At the left end of a gantry's aluminium beam, something has to hold the last frame of the bellows and a sheet-metal cap. Sixty a year.

Datum is the beam's front lower edge at its end face; y runs to the rear, z up. The beam is 120 x 160, with M6 threads at y 10 and 110, z 10 and 150.

The bellows' frame lies against the inner side and is screwed on with M4 at (137, 196) and (155, 196). The cap, about 1 kg of 2 mm sheet, slips over from outside. Inside it measures y −44 to 164 and up to z 208, with the front upper corner sloping from (−44, 169) to (−15, 208) and fold radii of 2. It is open below. Its two M4 screws come from the front at z 30 and 140, 6 beyond the beam's end.

The bellows tug lightly each time the carriage turns round.

Bellows and cap both reach outside the beam's section, so the beam needs an end plate larger than itself with threads in two directions. The loads are small, and the threads decide the thickness.

The cap's screws enter the front edge, 6 mm from the beam's end. A 12 mm plate puts them at mid-thickness, with 4 mm of metal on each side of an M4. The same thickness gives the bellows' screws ample thread. Aluminium 6061 goes well with the 6063 beam and needs no paint against rust.

The outline is laser cut to the inside of the cap, but 1 mm narrower, 207 x 207 mm, so the cap rests on the plate's top and front edges and only needs two screws to keep it there. The upper corners are rounded to 4 mm and clear the cap's 2 mm folds. The cap is 208 mm wide inside, and a plate of the same width would leave no play for paint and for the spread of the folds, so that many caps would not go on. The plate's rear edge therefore stops 1 mm short of the cap, at y 163. Four 6.6 mm holes take the M6 screws into the beam. The small and tapped holes are made in a jig after cutting.

The part in CadQuery (millimetres):

```python
"""Left beam end. x runs to the right from the middle of its thickness; the beam's front lower edge at its end face lies at x 6, y 410, z 1120."""

import cadquery as cq

CLEAR = {3: 3.4, 4: 4.5, 5: 5.5, 6: 6.6, 8: 9}
SKIN = 2
GANTRY_T = 12
BEAM_Z = (1120, 1280)
BEAM_END_SCREWS = [(y, z) for y in (420, 520) for z in (1130, 1270)]
CAP_FRONT = 364
CAP_TOP = 1330
CAP_REARS = {1: 685, -1: 576}
CAP_PLAY = 1  # at the plate's rear edge, for paint and the spread of the cap's folds
CAP_SCREW_ZS = (1150, 1260)
X_BELLOWS_SCREWS = [(547, 1316), (565, 1316)]

side = -1

rear = CAP_REARS[side] - CAP_PLAY - SKIN
front = CAP_FRONT + SKIN
top = CAP_TOP - SKIN
bottom = BEAM_Z[0] + 1

# The cap's front slope runs 30 along y and 40 along z; the plate lies SKIN inside it.
outline = [
    (rear, bottom),
    (rear, top),
    (CAP_FRONT + 30 + SKIN / 2, top),
    (front, CAP_TOP - 40 - SKIN / 3),
    (front, bottom),
]

plate = (
    cq.Workplane("YZ")
    .polyline(outline)
    .close()
    .extrude(GANTRY_T / 2, both=True)
    .edges("|X")
    .edges("not <Z")
    .fillet(4)
)
plate = plate.faces(">X").workplane(origin=(0, 0, 0)).pushPoints(BEAM_END_SCREWS).hole(CLEAR[6])
plate = plate.faces(">X").workplane(origin=(0, 0, 0)).pushPoints(X_BELLOWS_SCREWS).hole(4)
plate = (
    plate.faces("<Y")
    .workplane(origin=(0, 0, 0))
    .pushPoints([(0, z) for z in CAP_SCREW_ZS])
    .hole(4, 12)
)

result = plate
```
